Job: close a 100 mL glass media bottle without a loose liner, and vent it for steam when loosened. Quantity: 200,000 a year.

Heights are from the glass rim, diameters in mm:
- **Neck:** GL45 thread, 44.7 major, pitch 4, right hand, from −5.5 to −19. A collar 46.8 across begins at −23.2.
- **Bore:** 30 ±0.3, with a 0.8 round at the mouth.
- **Pouring ring on the rim:** its flange top is flat at +0.6 between 33.7 and 36.7. Its thin edge, 41.2 across, reaches +1.4 and must not be touched.

Stay within 56 across and below +15. Gloved hands close it at 1.5 N m and open it at 2 N m or less. It vents within three quarters of a turn and comes off within three. It seals down to −40 °C, and it is steamed loose at up to 140 °C, washed, and wiped with ethanol or bleach.

With no liner, the cap itself must spring, so it is one moulding in medical polypropylene.

A thin plug carries a band 30.36 mm across. It squeezes 0.18 mm a side into a 30 mm bore, 1.2% strain. The widest bore leaves only 0.03 mm, so a rib also lands on the ring's flange, as stop and second seal. The ceiling is 2.6 mm above the rim, 1.2 mm clear of the pouring edge.

The plug's tip reaches 1.8 mm into the bore, and half a turn lifts it 2 mm, so the bottle vents. Thread overlap is 10 mm, or 2.5 turns.

The thread runs out at the ceiling, so the core can unscrew. A centre pin draws first and lets the plug's band, 0.25 mm proud, spring inward.

Closing takes 1,500/25.7 = 58 N at the fingers, hence 40 flutes. They stop above a smooth 54 mm band; carried down over the 48.6 mm mouth, they would leave a 0.75 mm wall.

CAD program (CadQuery, mm):

```python
"""Cap; z = 0 is its lower edge, 21 mm below the glass rim. GLASS_H, THREAD_Z1 and CAP_Z are heights above the bottle's foot."""

import math
import cadquery as cq

THREAD_D, PITCH = 45, 4  # the neck is 44.7 and the cap 45.3, and a loosened cap vents through that play; both plain at one size
THREAD_R = THREAD_D / 2
TURNS = 2.5  # from shut to free
GLASS_H = 100
BORE_R = 15
THREAD_Z1 = 94.5
FLANGE_T = 0.6
CAP_H = 25
BAND_R, BAND_H = 27, 5.5
GRIP_R, GRIP_H = 25.7, CAP_H - BAND_H
EDGE_R = 1.5
LEAN = math.tan(math.radians(1.5))  # draft
FLUTES, FLUTE_R, FLUTE_DEPTH = 40, 2.3, 0.65
DIMPLE_R, DIMPLE_DEPTH, GATE_R = 2.3, 0.6, 0.7
CEILING = 23.6  # depth of a GL45 cap
MOUTH_R = 24.3
HEADROOM = 2.6  # from the rim to the ceiling
ROOT_ROUND = 0.4
CAP_Z = GLASS_H + HEADROOM - CEILING
CAP_THREAD_Z = THREAD_Z1 - TURNS * PITCH - CAP_Z  # from here it runs out at the ceiling, so that the core unscrews
SQUEEZE = 0.012 * BORE_R  # a side: the strain that PP springs back from; cooling to -40 C takes 0.1 mm of it
SEAL_DEPTH, TIP_DEPTH = 1.2, 1.8  # under the rim: half a turn lifts the tip out, and the bottle vents
PLUG_ROOT, PLUG_TIP = 0.7, 0.3  # its wall
SEAL_R, SEAL_Z, TIP_Z = BORE_R + SQUEEZE, CEILING - HEADROOM - SEAL_DEPTH, CEILING - HEADROOM - TIP_DEPTH
PLUG_R = SEAL_R - 0.25  # the band stands no prouder than strips off the core
TIP_R = SEAL_R - 0.3  # its end, where the bevel starts
RIB_R, RIB_ROOT, RIB_LAND = 17.4, 0.8, 0.6
RIB_Z = CEILING - HEADROOM + FLANGE_T
CAP_OUTSIDE = [
    (0, CAP_H), (GATE_R, CAP_H), (GATE_R + 0.2, CAP_H - DIMPLE_DEPTH, 0.3), (DIMPLE_R - 0.7, CAP_H - DIMPLE_DEPTH, 1), (DIMPLE_R, CAP_H),  # gate in its dimple
    (GRIP_R - GRIP_H * LEAN, CAP_H, EDGE_R), (GRIP_R, BAND_H),  # grip
    (BAND_R - BAND_H * LEAN, BAND_H, 0.4), (BAND_R, 0),  # band
]
CAP_INSIDE = [
    (MOUTH_R, 0), (MOUTH_R - 0.1, CAP_THREAD_Z - 2, 1), (THREAD_R, CAP_THREAD_Z), (THREAD_R, CEILING, ROOT_ROUND),  # lead-in and GL45 thread
    (RIB_R + RIB_ROOT / 2, CEILING, ROOT_ROUND), (RIB_R + RIB_LAND / 2, RIB_Z),  # rib
    (RIB_R - RIB_LAND / 2, RIB_Z), (RIB_R - RIB_ROOT / 2, CEILING, ROOT_ROUND),
    (PLUG_R + 0.03, CEILING, ROOT_ROUND), (PLUG_R, SEAL_Z + 0.8, 1),  # plug
    (SEAL_R, SEAL_Z + 0.1, 0.4), (SEAL_R, SEAL_Z - 0.1, 0.3), (TIP_R, TIP_Z),  # its band and bevel
]
CAP_HOLLOW = [
    (TIP_R - PLUG_TIP, TIP_Z), (PLUG_R - PLUG_ROOT, CEILING, ROOT_ROUND),  # inside of the plug
    (2 * DIMPLE_R, CEILING, 3), (DIMPLE_R, CEILING - DIMPLE_DEPTH, 3), (0, CEILING - DIMPLE_DEPTH),  # even wall under the dimple
]


def section(corners):
    """A half section about Z through the corners."""
    sketch = cq.Workplane("XZ").moveTo(*corners[0][:2])
    for before, corner, after in zip(corners, corners[1:], corners[2:]):
        if len(corner) == 2:
            sketch = sketch.lineTo(*corner)
            continue
        point = cq.Vector(*corner[:2])
        back = (cq.Vector(*before[:2]) - point).normalized()
        ahead = (cq.Vector(*after[:2]) - point).normalized()
        setback = corner[2] / math.tan(back.getAngle(ahead) / 2)
        start, end = point + back * setback, point + ahead * setback
        sketch = sketch.lineTo(start.x, start.y).tangentArcPoint((end.x, end.y), relative=False)
    return sketch.lineTo(*corners[-1][:2]).close()


cap = section(CAP_OUTSIDE + CAP_INSIDE + CAP_HOLLOW).revolve(360, (0, 0, 0), (0, 1, 0))

# Grip: round flutes that leave narrow ribs, and widen toward the top for draft
flute = cq.Solid.makeCone(FLUTE_R, FLUTE_R + GRIP_H * LEAN, GRIP_H)
flutes = (
    cq.Workplane("XY", origin=(0, 0, BAND_H))
    .polarArray(GRIP_R - FLUTE_DEPTH + FLUTE_R, 0, 360, FLUTES)
    .eachpoint(lambda loc: flute.moved(loc))
)
cap = cap.cut(flutes)

result = cap
```
